- Job: carries one bearing housing of a 20 t cart's driven axle under a welded cross beam.
- Above: the underside of a steel box beam, 300 mm wide with 16 mm walls and 32 mm corner radii, 235 mm above the axle's centre. The seat is welded to it.
- Below: the housing's foot, 294 × 56 mm and 30 mm thick, its long side across the beam. Its top face is 135 mm above the axle's centre. Leave 2 mm for shims.
- From the middle of the foot, along its long side: M20 × 60 screws from below at ±127 mm; 12 × 50 mm dowels at ±104 mm. Dowel holes are made through foot and seat together, once the axle is aligned.
- Load: 52 kN upward, with 17 kN of drive thrust lengthwise at the axle's height.
- Indoors, some coolant splash.
- 240 a year.

The gap left for the seat is 235 − 135 − 2 = 98 mm. A solid block of S235 fills it: it welds readily to the beam and is simply sawn from flat bar, with the lower face milled for the shims. It is 298 mm long, just over the foot and still within the beam's width. The beam's underside is flat for only 300 − 2 × 32 = 236 mm, so the last 31 mm at each end of the seat stand clear of the rounded corners, by up to 24 mm. The seat is welded along both long sides, over the flat.

At 50 mm wide it leaves 15 mm of steel on each side of an M20 thread. Pressure hardly matters: on the flat it is 52 kN / (236 × 50) = 4.4 N/mm². The thrust's moment, 17 kN × 235 mm = 4.0 kN m, adds 8.6 N/mm² at one end of the flat, which makes 13 N/mm², and takes as much off at the other, where the welds hold a slight pull.

The screws reach 60 − 30 − 2 = 28 mm into the block, so the threads are 34 mm deep, in core holes of 39 mm. The dowels enter 18 mm, into holes 22 mm deep. All holes are blind and open downward. The foot's 22 mm holes give the screws play for alignment, and the dowel holes follow once that is done.

The part in CadQuery (millimetres):

```python
"""Bearing seat. The origin is the middle of its lower face, 137 above the axle's centre; x runs across the beam, z up."""

import cadquery as cq

DECK_Z = 600
DECK_T = 15
UNDER_Z = DECK_Z - DECK_T
FLAT = (300, 150, 16)
WHEEL_D = 400
AXLE_Z = WHEEL_D / 2
SHIM_T = 2
GRID_Z = UNDER_Z - FLAT[1]
HOUSING_H = 135
HOUSING_FOOT = (294, 30)
HOUSING_PITCH = 254
BEARING_SEAT, SEAT_THREAD = (HOUSING_FOOT[0] + 4, 50, GRID_Z - AXLE_Z - HOUSING_H - SHIM_T), 34
DOWEL = (12, 50)
DOWEL_PITCH = 208
DOWEL_DEPTH = 22
PITCH = {3: 0.5, 4: 0.7, 5: 0.8, 6: 1, 8: 1.25, 10: 1.5, 12: 1.75, 14: 2, 16: 2, 20: 2.5}
BEARING_SEAT_HOLES, BEARING_DOWELS = ([(i * pitch / 2, 0) for i in (-1, 1)] for pitch in (HOUSING_PITCH, DOWEL_PITCH))

block = (
    cq.Workplane("XY")
    .box(*BEARING_SEAT, centered=(True, True, False))
    .pushPoints(BEARING_SEAT_HOLES)
    .circle(20 / 2)
    .cutBlind(SEAT_THREAD)
    .pushPoints(BEARING_SEAT_HOLES)
    .circle((20 - PITCH[20]) / 2)
    .cutBlind(SEAT_THREAD + 2 * PITCH[20])
    .pushPoints(BEARING_DOWELS)
    .circle(DOWEL[0] / 2)
    .cutBlind(DOWEL_DEPTH)
)

result = block
```
